- Task: carry the drive for a robot's last wrist axis through the forearm, inside a tube of 30 mm bore.
- Datum: inner end of the teeth in the front socket. Involute of 20°, module 1, 22 teeth, 0 to 28 mm, with 5 mm of free room behind them. The shaft plugs in blind.
- Bearings: 25 mm bore from 35 to 42 mm, slid onto from behind; 20 mm bore from 945 to 952 mm; 17 mm bore from 977 to 989 mm, whose outer ring floats. The room behind it is closed at 994.5 mm.
- Gear: 20 mm bore, two 6 mm keys, hub from 952 to 977 mm, shrunk on.
- 76 N m at peak, reversing; up to 1,781 rpm. An 81:1 reducer follows.
- Lightly greased, closed in.
- 150 shafts a year.

A shaft with 910 mm between bearings can whirl, so it should fill its tube. At 26 mm it keeps 2 mm of air all round, and its first whirling speed is about 3,800 rpm, twice what it runs at. Peak torque twists it 1.1°, or 0.014° after the reducer.

From the 26 mm body the diameters step down to the rear: 20 mm for bearing and gear, 17 mm for the last bearing and its circlip. Everything goes on from that end. The front seat is 24.98 mm and slides into its bearing. With only 0.01 mm of air all round, a sharp front edge could catch on the inner ring. So that edge, at 34 mm, has a chamfer of 1 mm x 45°, which ends where the bearing begins. The shaft is then lowered into an upright tube, as in a level one it would lie 2 mm too low. The splines end in a 19 mm neck for the hob, and start with a 5 mm taper for blind entry.

The weakest place is under the gear, where two opposite keyseats leave a 13 mm core. Taken alone, that core sees 176 MPa of shear at 76 N m. Quenched and tempered 42CrMo4 bears it. The shaft is turned, then milled and hobbed.

CAD program (FreeCAD, mm):

```python
"""A6 shaft, along z with its front end down. The brief's datum lies at z = -763."""

import math
import FreeCAD as App
import Part
from FreeCAD import Vector

UP = Vector(0, 0, 1)
EDGE = 0.5
KEYS = {6: (6, 3.5, 2.8), 8: (7, 4, 3.3), 10: (8, 5, 3.3), 12: (8, 5, 3.3)}  # DIN 6885 width: height, depth in shaft, in hub
BACKLASH = 0.04
TIGHT = 0.012
TAPER = math.tan(math.radians(20))  # of the splines' lead-in


def polar(radius, angle):
    return Vector(radius * math.cos(math.radians(angle)), radius * math.sin(math.radians(angle)), 0)


def spun(section):
    """The solid of an (r, z) section."""
    points = [Vector(0, r, z) for r, z in section]
    return Part.Face(Part.makePolygon(points + points[:1])).revolve(Vector(0, 0, 0), UP, 360)


def key(d, width, length, z, side=1):
    """A parallel key on the +x (side 1) or -x side of a shaft of diameter d, its middle at z."""
    height, depth = KEYS[width][:2]
    x = side * (d / 2 - depth)
    r, straight = width / 2, (length - width) / 2
    a, b = Vector(x, -r, z - straight), Vector(x, -r, z + straight)
    c, e = Vector(x, r, z + straight), Vector(x, r, z - straight)
    outline = Part.Wire([
        Part.LineSegment(a, b).toShape(),
        Part.Arc(b, Vector(x, 0, z + length / 2), c).toShape(),
        Part.LineSegment(c, e).toShape(),
        Part.Arc(e, Vector(x, 0, z - length / 2), a).toShape(),
    ])
    return Part.Face(outline).extrude(Vector(side * height, 0, 0))


def half(r, module, count):
    """Half a tooth's angle at that radius, without backlash."""
    pressure, involute = math.radians(20), lambda a: math.tan(a) - a
    base = module * count / 2 * math.cos(pressure)
    return math.degrees(math.pi / 2 / count + involute(pressure) - involute(math.acos(min(base / r, 1))))


def flank(module, count):
    """(radius, half the tooth's angle) from the root to past the tip."""
    pitch = module * count / 2
    radii = [pitch + module * 2.5 * (k / 6 - 0.5) for k in range(7)]
    return [(r, half(r, module, count) - math.degrees(BACKLASH / 2 / pitch)) for r in radii]


def hobbed(shaft, module, count, start, end):
    """Cuts the gaps between involute teeth of 20 degrees from z = start to end, one of them centred on +x."""
    step = 360 / count
    near = [polar(r, angle) for r, angle in flank(module, count)]
    far = [polar(r, step - angle) for r, angle in flank(module, count)]
    near_curve, far_curve = Part.BSplineCurve(), Part.BSplineCurve()
    near_curve.interpolate(near)
    far_curve.interpolate(far)
    gap = Part.Face(Part.Wire([
        near_curve.toShape(),
        Part.LineSegment(near[-1], far[-1]).toShape(),
        far_curve.toShape(),
        Part.LineSegment(far[0], near[0]).toShape(),
    ]))
    cutter = gap.translated(UP * start).extrude(UP * (end - start))
    return shaft.cut([cutter.rotated(Vector(0, 0, 0), UP, k * step) for k in range(count)])


PLATE_X = 214
MODULE, COUNT, START, END = 1, 22, -765, -741  # of the splines
TIP = MODULE * (COUNT + 2)
NECK = math.floor(MODULE * (COUNT - 2.5) - 0.2)  # the shaft's diameter where the cutter runs out
A6_FRONT_X = -728
A6_REAR_X = 182
FRONT_SEAT, BODY, REAR_SEAT, TAIL = 24.98 / 2, 26 / 2, (20 + TIGHT) / 2, (17 + TIGHT) / 2  # radii

A6_SHAFT = [
    (0, START),
    (TIP / 2 - TAPER * 5, START),
    (TIP / 2, START + 5),
    (TIP / 2, END),
    (NECK / 2, END),
    (NECK / 2, END + 12),
    # the front seat, chamfered 1 x 45 degrees, up to its bearing
    (FRONT_SEAT - 1, A6_FRONT_X - 1),
    (FRONT_SEAT, A6_FRONT_X),
    (FRONT_SEAT, A6_FRONT_X + 9),
    (BODY, A6_FRONT_X + 9),
    (BODY, A6_REAR_X - EDGE),
    (BODY - EDGE, A6_REAR_X),
    (REAR_SEAT, A6_REAR_X),
    (REAR_SEAT, PLATE_X - 0.5 - EDGE),
    (REAR_SEAT - EDGE, PLATE_X - 0.5),
    (TAIL, PLATE_X - 0.5),
    # retaining ring groove
    (TAIL, PLATE_X + 12),
    (16.2 / 2, PLATE_X + 12),
    (16.2 / 2, PLATE_X + 12 + 1.1),
    (TAIL, PLATE_X + 12 + 1.1),
    (TAIL, 230 - EDGE),
    (TAIL - EDGE, 230),
    (0, 230),
]
A6_KEYS = [key(20, 6, 18, 201, side) for side in (1, -1)]

part = spun(A6_SHAFT).cut(A6_KEYS)
result = hobbed(part, MODULE, COUNT, START, END)
Part.show(result)
```
